A robot's cables rise through the middle of its waist gear, whose hollow input turns at up to 3,000 rpm. Something must keep the cables off it.

Heights are from the underside of the waist flange, on the waist axis:
- A stainless flange with a Ø20 bore, from 2 to 10.5 mm, carries the part. It turns with the shoulder, ±150°.
- The gear's Ø21 bore runs from -50.5 to 1 mm.
- A ball bearing with a Ø20 bore, from -66 to -57 mm, steadies the lower end. Its outer ring spins with the gear's input. The part is slid in from above.
- A plastic bell mouth grips 11 mm of the outside at each end, beyond flange and bearing.
- The cable bundle is about 13 mm across, greased, and must twist freely.

Quantity: 800 a year.

The space between bundle and gear decides this part. I use drawn stainless 304 tube with a 19 mm bore, which the 13 mm bundle fills to (13/19)² = 47%. The lines can still move as they twist.

The outside is ground to 19.95 mm. It slides through the Ø20 bearing, clears the spinning bore by 0.5 mm all round, and leaves a narrow gap for brazing into the flange. The wall is just under 0.5 mm. It carries only the cables' rubbing, and the bearing holds the far end.

A sliding fit alone doesn't lock the bearing's inner ring to the tube. The ring is loose by 0.05 mm and hardly loaded, so the drag of the spinning outer ring could turn it and wear the thin wall. I fix it to the tube with medium-strength retaining compound, which fills that gap. The compound is brushed thinly into the ring's bore, and the tube, slid in from above, pushes any surplus out below, where it is wiped off. Stainless steel slows the setting, so the tube is first wiped with activator. The flange is screwed down while the compound is still wet, so that the bearing sets without strain.

The two bell mouths, the flange and the bearing need 98.5 mm between them. I cut the tube to 100 mm, from 22 mm down to -78 mm. The bell mouths cover the faces of the sawn ends, so these need no flaring. Their edges are deburred: a burr outside would catch in the bearing, and one inside would scrape the cables.

The model, in build123d:

```python
"""Cable tube. z = 0 is its lower end, 78 mm below the underside of the waist flange."""

from build123d import *

TUBE_D = 19.95  # ground, to slide into the bearing, whose inner ring is fixed with retaining compound
TUBE_BORE = 19
TUBE_LENGTH = 100


def disc(d, u=0, v=0):
    with BuildSketch() as outline:
        with Locations((u, v)):
            Circle(d / 2)
    return outline.sketch


def upright(outline, z0, z1, draft=0):
    """An x-y outline, drawn from z0 to z1."""
    with BuildPart() as prism:
        with BuildSketch(Plane.XY.offset(z0)):
            add(outline)
        extrude(amount=z1 - z0, taper=draft)
    return prism.part


def flat(outline, *cuts):
    """A blank; each cut is an outline, or a diameter with its places."""
    with BuildSketch() as blank:
        add(outline)
        for cut in cuts:
            if isinstance(cut, tuple):
                with Locations(*cut[1]):
                    Circle(cut[0] / 2, mode=Mode.SUBTRACT)
            else:
                add(cut, mode=Mode.SUBTRACT)
    return blank.sketch


with BuildPart() as tube:
    add(upright(flat(disc(TUBE_D), disc(TUBE_BORE)), 0, TUBE_LENGTH))

result = tube.part
```
